Low in the nose of a racing quadcopter, two upright camera guards must be held 18.2 mm apart, face to face, by one piece that takes an M3 screw from each side. Each screw reaches 5 mm past the guard's inner face and is tightened to 0.5 N·m; from the piece's axis, a plate edge lies 4.5 mm behind, and the tilting camera's corners come within 3.8 mm. The craft lands in wet grass, and 1,000 pieces are needed a year.

A round piece with a thread in each end is lathe work. I turn it from 6 mm bar of 6061-T6, used at its own diameter, and anodise it against the wet.

The length is the guards' 18.2 mm gap. The 3 mm radius leaves 1.5 mm to the plate edge and 0.8 mm to the camera, with 1.5 mm of wall round the thread, and 1.2 mm under the knurl's grooves.

A screw at 0.5 N·m pulls about 0.5 / (0.2 × 0.003) = 830 N. The ring left on the end face, between the thread's countersink and the outer chamfer, is 13.3 mm², so it carries 63 MPa, well below the 276 MPa yield.

One 2.5 mm hole runs right through, as the core for both threads. Each end is tapped 7 mm deep, 2 mm more than the screw needs.

A smooth bar gives no grip against the screws' torque, so the first screw can spin it before it reaches 0.5 N·m. I therefore put a fine knurl, 0.3 mm deep, over the middle 14 mm, where soft-jawed pliers hold the piece. It is cut on the lathe so that it stays within the bar's 6 mm. The model shows it plain, like the threads.

The model, in FreeCAD:

```python
"""Cross spacer."""

import FreeCAD as App
import Part
from FreeCAD import Vector

HOOP_T = 5
EDGE_BREAK = 0.3  # on the outer rim of both ends
M3 = 3
M3_PITCH = 0.5
M3_SINK = 3.5
M3_TAP_DEPTH = 7
CAMERA_BAY = 28.2  # for a 28 mm FPV camera
SPACER_D, SPACER_L = 6, CAMERA_BAY - 2 * HOOP_T
# knurled over 14 mm: a grip against its screws' torque, 0.3 deep; cut on the lathe and drawn plain


def tapped(size, sink, depth):
    """What a countersunk, tapped hole takes away, down from z = 0."""
    r, lead = size / 2, (sink - size) / 2
    thread = Part.makeCylinder(r, depth - lead, Vector(0, 0, -depth))
    countersink = Part.makeCone(r, sink / 2, lead, Vector(0, 0, -lead))
    return thread.fuse(countersink)


spacer = Part.makeCylinder(SPACER_D / 2, SPACER_L, Vector(0, 0, -SPACER_L / 2))
rims = [e for e in spacer.Edges if isinstance(e.Curve, Part.Circle)]
spacer = spacer.makeChamfer(EDGE_BREAK, rims)
spacer = spacer.cut(Part.makeCylinder((M3 - M3_PITCH) / 2, SPACER_L, Vector(0, 0, -SPACER_L / 2)))

hole = tapped(M3, M3_SINK, M3_TAP_DEPTH).translated(Vector(0, 0, SPACER_L / 2))
for way in (0, 180):
    spacer = spacer.cut(hole.rotated(Vector(0, 0, 0), Vector(1, 0, 0), way))

result = spacer.removeSplitter()
Part.show(result)
```
